Design the knob and pin that lock a drawer latch by a 4 mm push and free it by a pull. It works inside a nylon body. z = 0 is the drawer panel's front, positive toward the user.

The body's head ends at z 2.8 and has a 4.9 mm bore down to z -1. That head is split, and the pin must keep it from closing by more than 0.2 mm a side. Two sprung jaws, 2.4 apart, occupy z -3.4 to -2.1: they must lie free with the knob out, and be held 3.9 apart with it in. At the far end is a ring of 4.3 mm bore, from z -17.7 to -14.6.

The knob must stay where it is put, in or out, with a clear click, and never come off. Finger force: 30 N at most. It goes in from the front at assembly. 8,000 a year, indoors.

Working back from the jaws gives the pin's steps. A 2.3 mm waist lies between them with the knob out. A plain 3.9 mm land replaces it after the push; having no crest, it does not trap the knob under load. Behind the waist a 4.1 mm tail with a square shoulder meets the jaws and keeps the pin captive.

The 4.7 mm stem leaves 0.1 a side in the split head. A 5.6 mm collar, too big for the bore, ends the push after 4 mm.

For the click, a 1 mm slit divides the tail into two prongs about 7.5 long. Their bumps measure 4.9 across and squeeze 0.3 a side through the ring. The flanks are 45 degrees against a push and 55 against a pull, so the knob comes out harder than it goes in. Both forces are to be tested.

PC is stiffer than the nylon round it once that has taken up moisture, so the land keeps its size under the jaws. The mould parts along the axis through both prongs, without slides.

CAD program (OpenSCAD, mm):

```openscad
// Latch plunger.  Pushed, its prongs click through the ring, and the jaws ride up onto the plain land.

$fn = 96;
eps = 0.01;

HEAD_H = 2.8;
KNOB_D = 16;
KNOB_Z = 13;
KNOB_T = 2.4;
COLLAR_D = 5.6;
LATCH_STROKE = 4;
STEM_D = 4.7;
SLIT = 1;
LEG_ROOT = -14.6;
LEG_TIP = -2.1;
JAW_L = 1.3;
// the land spreads the jaws; the tail stays captive behind them
WAIST_D = 2.3;
LAND_D = 3.9;
TAIL_D = 4.1;
JAW_PLAY = 0.2;
// the tail's two prongs click before and behind the ring
PRONG_L = 7.5;
BUMP = 0.4;
BUMP_L = 0.3;
BUMP_Z = LEG_ROOT + BUMP;

stem = STEM_D / 2;
waist = WAIST_D / 2;
land = LAND_D / 2;
tail = TAIL_D / 2;
knob = KNOB_D / 2;

neck = LEG_TIP - JAW_L - JAW_PLAY;
cone = LEG_TIP + 0.4;
shoulder = HEAD_H + LATCH_STROKE;
back = KNOB_Z - KNOB_T;

crest = BUMP_Z + BUMP_L / 2;
flank = BUMP + 0.1;
nose = tail - waist;

// the knob's face is a shallow dome, from its rim to the axis
DOME_R = 110;
DOME_H = 0.3;
dome_chord = norm([knob, DOME_H]);
dome_centre = [knob / 2, KNOB_Z - DOME_H / 2]
    - sqrt(pow(DOME_R, 2) - pow(dome_chord / 2, 2)) * [DOME_H, knob] / dome_chord;

function dome_z(x) = dome_centre[1] + sqrt(pow(DOME_R, 2) - pow(x - dome_centre[0], 2));

// 55 degrees against a pull, 45 against a push
module bump() {
    rotate_extrude()
        polygon([
            [0, crest + 0.7 * flank],
            [tail - flank, crest + 0.7 * flank],
            [tail, crest],
            [tail, crest - BUMP_L],
            [waist, crest - BUMP_L - nose],
            [0, crest - BUMP_L - nose]
        ]);
}

module shaft_outline() {
    polygon([
        [0, BUMP_Z],
        [tail, BUMP_Z],
        [tail, neck],
        [waist, neck],
        [waist, cone],
        [land, cone + 1.5],
        [land, HEAD_H - 0.8],
        [stem, HEAD_H - 0.6],
        [stem, back],
        [0, back]
    ]);
}

// runs past the axis, so that only the rim is rounded
module knob_outline(past = 2) {
    // fillet between collar and knob
    offset(r = -1.5) offset(delta = 1.5) {
        // rounded rim
        offset(r = 0.9) offset(delta = -0.9)
            polygon(concat(
                [[-past, back - 0.6], [COLLAR_D / 2, back - 0.6], [knob, back]],
                [for (x = [knob : -1 : -past]) [x, dome_z(x)]]
            ));
        translate([-past, shoulder])
            square([past + COLLAR_D / 2, back - shoulder]);
    }
}

module half() {
    shaft_outline();
    intersection() {
        knob_outline();
        square([knob + 1, KNOB_Z + 1]);
    }
}

module slit() {
    translate([0, 0, BUMP_Z])
        rotate([90, 0, 0])
            linear_extrude(2 * TAIL_D, center = true)
                hull()
                    for (side = [-1, 1])
                        translate([0, side * (PRONG_L - SLIT / 2)])
                            circle(d = SLIT);
}

module plunger() {
    difference() {
        union() {
            rotate_extrude() half();
            translate([-BUMP, 0, 0]) bump();
            translate([BUMP, 0, 0]) bump();
        }
        slit();
    }
}

plunger();
```
